Two half rings pull together the toothed flanges of a robot's largest joints, which pass 330 N m; this is the half that receives the screws, and 15,000 are needed a year. From the coupling's middle plane and axis, the closed flanges form a ridge 126 mm across and 6 mm wide, which widens at 30° to a neck of 119 mm; the other half brings two M5 screws, 68 mm either side of the axis and square to the split, which end 10 mm past the axis and pull 5.5 kN each. The housings on both sides are 150 mm across and 14 mm apart, with a 1 mm seal ring against one of them and a rubber cover over everything.

With 5.5 kN in each screw and threads cut straight into the ring, I take 7075 aluminium. A full ring is turned with its groove, then split, which costs little at this number. It is 147.6 mm across and 11.6 mm wide, leaving room for the seal ring and the rubber.

The groove's faces slope at 30°, like the ridge, and its floor stays 0.4 mm clear, so that all the pull goes into the flanks. Each half ends 1.5 mm short of the middle: the 3 mm gap lets the screws keep pulling. The M5 threads are 10 mm deep from the split face. The screws fill 8.5 mm of that and can't bottom. Between thread and groove 2.1 mm of metal remain.

The part in CadQuery (millimetres):

```python
"""Large tapped clamp half."""

from math import radians, tan
import cadquery as cq

FLANK = 30  # of the coupling's teeth and of the clamp's vee
CLAMP_SPLIT, CLAMP_CLEAR = 3, 0.4
BAND_DEPTH = 1.2
SLIDE_RING = 1

r = 75  # housing
band = 14  # gap between two housings, which clamp and band fill
ridge_r = 63  # coupling
ridge = 3  # half the vee's width at the ridge
neck_r = 59.5
screw, pitch = 5, 0.8  # thread of gear, flange and clamp screws
clamp_screw_r = 68
clamp_seat = 10
screw_length = 20

clamp_r = r - BAND_DEPTH
clamp_width = band - 2 * SLIDE_RING - 0.4


def blind_thread(d, depth):
    """A tapped hole along y, with the drilled hole under it."""
    core, drilled = (d - pitch) / 2, depth + 3 * pitch
    return (
        cq.Workplane("XY")
        .polyline([(0, 0), (d / 2, 0), (d / 2, depth), (core, depth), (core, drilled), (0, drilled + 0.6 * core)])
        .close()
        .revolve(360, (0, 0), (0, 1))
    )


def vee(r):
    """Half the width of the two flanges together at radius r."""
    return ridge + (ridge_r - r) * tan(radians(FLANK))


clamp_thread = screw_length - clamp_seat - CLAMP_SPLIT / 2 + 1.5

# Half a vee clamp. Both screws lie in the other half and thread into this one.
half, bore, groove = clamp_width / 2, neck_r + CLAMP_CLEAR, ridge_r + CLAMP_CLEAR
clamp = (
    cq.Workplane("XZ")
    .polyline([
        (bore, -half), (clamp_r, -half), (clamp_r, half), (bore, half),
        (bore, vee(bore)), (groove, vee(groove)), (groove, -vee(groove)), (bore, -vee(bore)),
    ])
    .close()
    .revolve(360, (0, 0), (0, 1))
    .intersect(
        cq.Workplane("XY")
        .box(2 * r + 10, r + 10, band, centered=(True, False, True))
        .translate((0, CLAMP_SPLIT / 2, 0))
    )
)
for x in (clamp_screw_r, -clamp_screw_r):
    clamp = clamp.cut(blind_thread(screw, clamp_thread).translate((x, CLAMP_SPLIT / 2, 0)))

result = clamp
```
